In a laboratory osmometer the sample well is reached through an opening in the housing's top. A deck lies below that opening and catches spills. This part closes the gap between deck and housing.

- The opening is 143 x 62 mm with 1 mm corner radii. The deck lies 1 mm below the housing's underside.
- The deck can have a recess up to 1.7 mm deep to locate the part. Its free margin outside the opening is 9 mm at the ends and 6 mm at the sides.
- At assembly the housing comes down 7 mm forward of its place and slides back, so its edge drags across the front run.
- 2 mL of sample or of glycol and water must not get past. Users wipe with 70% ethanol, at 15 to 30 °C.
- 800 a year.

A spill has to stay on the deck, so the part is an unbroken ring with no joint to leak. It is die cut from closed-cell foam, which doesn't soak up the fluid and follows small errors in two large faces.

The ring is 4 mm thick. With 1.7 mm of recess and the 1 mm gap it has 2.7 mm of room, so it is squeezed by 1.3 mm, or 32%. When the housing's edge drags over the front run, it meets the foam 2.7 mm above the recess's floor, which is 1 mm above the recess's wall, and could roll it out. So the ring has a self-adhesive back that holds it down, and the recess keeps it from sliding.

The inside is 144 x 63 mm, 0.5 mm outside the opening all round, so the foam doesn't show or get wiped. The web is 4.5 mm wide. Its outer edge is then 5 mm from the opening, inside the 6 mm that the deck leaves at the sides. The corners are rounded, 1.5 mm inside and 6 mm outside, which keeps the web's width even round them.

The part in FreeCAD (millimetres):

```python
"""Deck seal. Shuts the gap between deck and housing, so that spills stay on the deck."""

import FreeCAD as App
import Part
from FreeCAD import Vector

DECK_OPENING = (-35, 108, 31)  # from, to and half width, about the well
SEAL_W = 4.5
SEAL_T = 4

front, back, half = DECK_OPENING


def pad(by):
    box = Part.makeBox(back - front + 2 * by, 2 * (half + by), SEAL_T, Vector(front - by, -half - by, 0))
    upright = [e for e in box.Edges if e.BoundBox.ZLength > SEAL_T / 2]
    return box.makeFillet(1 + by, upright)


result = pad(0.5 + SEAL_W).cut(pad(0.5))
Part.show(result)
```
